Design the upright that joins the bottom and top rails of a folding pet gate's panel and carries its hinges. The rails are 20 mm thick and 550 mm apart, and each offers two 6 x 35 mm dowels, 7 and 18 mm from the panel's edge. Two hinges sit with their centres 87 mm from the upright's ends; each has three 2.5 x 16 mm countersunk screws, 22.5 mm apart, 7.5 mm from the panel's edge, through a 1.4 mm leaf. Of the five uprights in a gate, two have the hinges on the left edge in front, one on the left edge behind, one on the right edge in front and one on the right edge behind. If someone lifts the gate by one end panel, each hinge pulls sideways with about 130 N. The gate is used indoors, and 100,000 uprights are needed a year.

Four hinge positions could mean four different parts. Placing the pilot holes symmetrically about mid-length avoids that. Turned about its long axis, or end over end, the same piece brings its holes to the other edge or the other face.

It is spruce strip, 25 x 20 mm with 2 mm rounded edges, crosscut square to 550 mm, bored in a jig and painted white. The 25 mm width centres the dowels, and 20 mm makes it flush with the rails.

Each end has two 6 mm holes, 11 mm apart and 19 mm deep, so half a dowel has 1.5 mm of room for glue. The six pilot holes are 1.7 mm wide, so that the 2.5 mm screws bite without splitting the wood near the edge. At 16.5 mm deep they stop 3.5 mm short of the far face.

A hinge's 130 N is 43 N a screw. Over 2.5 x 14.6 mm of wood that is 1.2 MPa.

The model, in CadQuery:

```python
"""Stile."""

import cadquery as cq

PANEL_H = 600
THICK = 20
FRAME_W, EDGE_R = 25, 2  # one moulded section for rails, stiles and posts
STILE_L = PANEL_H - 2 * FRAME_W
DOWEL_D = 6
DOWEL_PITCH = 11
DOWEL_DEPTH = 19
HINGE_INSET = 112
HINGE_Z = (HINGE_INSET, PANEL_H - HINGE_INSET)
PILOT_D = 1.7
PILOT_DEPTH = 16.5
SCREW_EDGE, SCREW_ROW = 7.5, (-22.5, 0, 22.5)  # from the wood's edge, and along a leaf


def hinge_pilots(side, mid):
    """(x, z) of the hinge screws along one edge of an upright whose middle is at height mid."""
    return [(side * (FRAME_W / 2 - SCREW_EDGE), z + dz - mid) for z in HINGE_Z for dz in SCREW_ROW]


STILE = (STILE_L, (-1, 1), hinge_pilots(-1, PANEL_H / 2))


def upright(length, ends, pilots):
    part = cq.Workplane("XY").box(FRAME_W, THICK, length).edges("|Z").fillet(EDGE_R)
    for end in ends:
        dowels = (
            cq.Workplane("XY", origin=(0, 0, end * length / 2))
            .rarray(DOWEL_PITCH, 1, 2, 1)
            .circle(DOWEL_D / 2)
            .extrude(-end * DOWEL_DEPTH)
        )
        part = part.cut(dowels)
    if pilots:
        screws = (
            cq.Workplane("XZ", origin=(0, -THICK / 2, 0))
            .pushPoints(pilots)
            .circle(PILOT_D / 2)
            .extrude(-PILOT_DEPTH)
        )
        part = part.cut(screws)
    return part


result = upright(*STILE)
```
